This part closes the rod end of an electric cylinder in a slightly dusty hall. It guides the rod, keeps dirt out and takes the blow if the piston overruns.

Datum: the cylinder's end face; z points outward.
- The cylinder is 75 mm square with 5 mm corner radii and a 63 mm bore. It has four M8 threads, 20 mm deep, on a 56.5 mm square.
- The rod is 49.9 mm in diameter. It runs in a bronze bush, 56.05 mm outside and 18 mm long.
- A wiper with a steel case, 60 mm in diameter and 7 mm deep, scrapes the rod at the outer end.
- Bush and wiper need fresh grease from an M6 nipple on one flat side.
- A rubber ring, 53 x 60 mm, is glued to the inner end. The piston presses on it with up to 8.1 kN.
- Keep within z = 50. 180 are needed a year.

Bush, wiper and cylinder must share one axis, so their seats are turned. The outside is then milled to the cylinder's 75 mm square, and the holes are drilled. Aluminium 6061 is strong enough, since the bronze bush takes the wear.

A spigot of 62.95 mm diameter enters the cylinder's bore by 5 mm and centres the cap. The bush starts at the spigot's end and so takes only 13 mm of the cap's 28 mm length. The wiper's seat takes the outer 7 mm.

Between them lies a chamber of 52 mm diameter and 8 mm length. The nipple's hole opens into it at z = 16.5, so grease reaches both bush and wiper.

The M8 heads are sunk 8.5 mm. Their 14 mm counterbores stay 2.4 mm clear of the wiper's seat and its chamfer. If the piston presses at 8.1 kN, each screw takes 2 kN, or 55 MPa.

The part in CadQuery (millimetres):

```python
"""Front cap."""

import cadquery as cq

TAP_DRILL = {3: 2.5, 5: 4.2, 6: 5, 8: 6.8, 10: 8.5, 12: 10.2}
CLEARANCE = {3: 3.4, 4: 4.5, 5: 5.5, 6: 6.6, 8: 9, 10: 11, 12: 13.5}
COUNTERBORE = {4: 7.5, 5: 9.5, 8: 14, 12: 20}
LEAD_IN = 0.5
PILOT_PLAY = 0.05  # comes off a spigot
HEAD_SINK = 8.5  # counterbore for an M8 head
SPIGOT_L = 5
BODY = 75
BODY_ROUND = 5
BODY_BORE = 63
BODY_PITCH = 56.5
FRONT_CAP_L, FRONT_CAP_ROOM, PORT_Z = 28, 52, 16.5
BUSH_D = 56
BUSH_L = 18
WIPER = (60, 7)
NIPPLE_THREAD = 7.5

FRONT_CAP_INSIDE = [
    (0, -SPIGOT_L),
    (BUSH_D / 2 + LEAD_IN, -SPIGOT_L),
    (BUSH_D / 2, -SPIGOT_L + LEAD_IN),
    (BUSH_D / 2, BUSH_L - SPIGOT_L),
    (FRONT_CAP_ROOM / 2, BUSH_L - SPIGOT_L),
    (FRONT_CAP_ROOM / 2, FRONT_CAP_L - WIPER[1]),
    (WIPER[0] / 2, FRONT_CAP_L - WIPER[1]),
    (WIPER[0] / 2, FRONT_CAP_L - LEAD_IN),
    (WIPER[0] / 2 + LEAD_IN, FRONT_CAP_L),
    (0, FRONT_CAP_L),
]

bore = cq.Workplane("XZ").polyline(FRONT_CAP_INSIDE).close().revolve(360, (0, 0), (0, 1))

PORT_AT = cq.Workplane("ZX", origin=(0, BODY / 2, PORT_Z))

cap = (
    cq.Workplane("XY")
    .box(BODY, BODY, FRONT_CAP_L, centered=(True, True, False))
    .edges("|Z")
    .fillet(BODY_ROUND)
    .faces("<Z")
    .workplane(origin=(0, 0, 0))
    .circle((BODY_BORE - PILOT_PLAY) / 2)
    .extrude(SPIGOT_L)
    .faces("<Z")
    .edges()
    .chamfer(LEAD_IN)
    .cut(bore)
    .faces(">Z")
    .workplane(origin=(0, 0, FRONT_CAP_L))
    .rarray(BODY_PITCH, BODY_PITCH, 2, 2)
    .cboreHole(CLEARANCE[8], COUNTERBORE[8], HEAD_SINK)
    .copyWorkplane(PORT_AT)
    .pushPoints([(0, 0)])
    .cboreHole(TAP_DRILL[6], 6, NIPPLE_THREAD, depth=BODY / 2)
)

result = cap
```
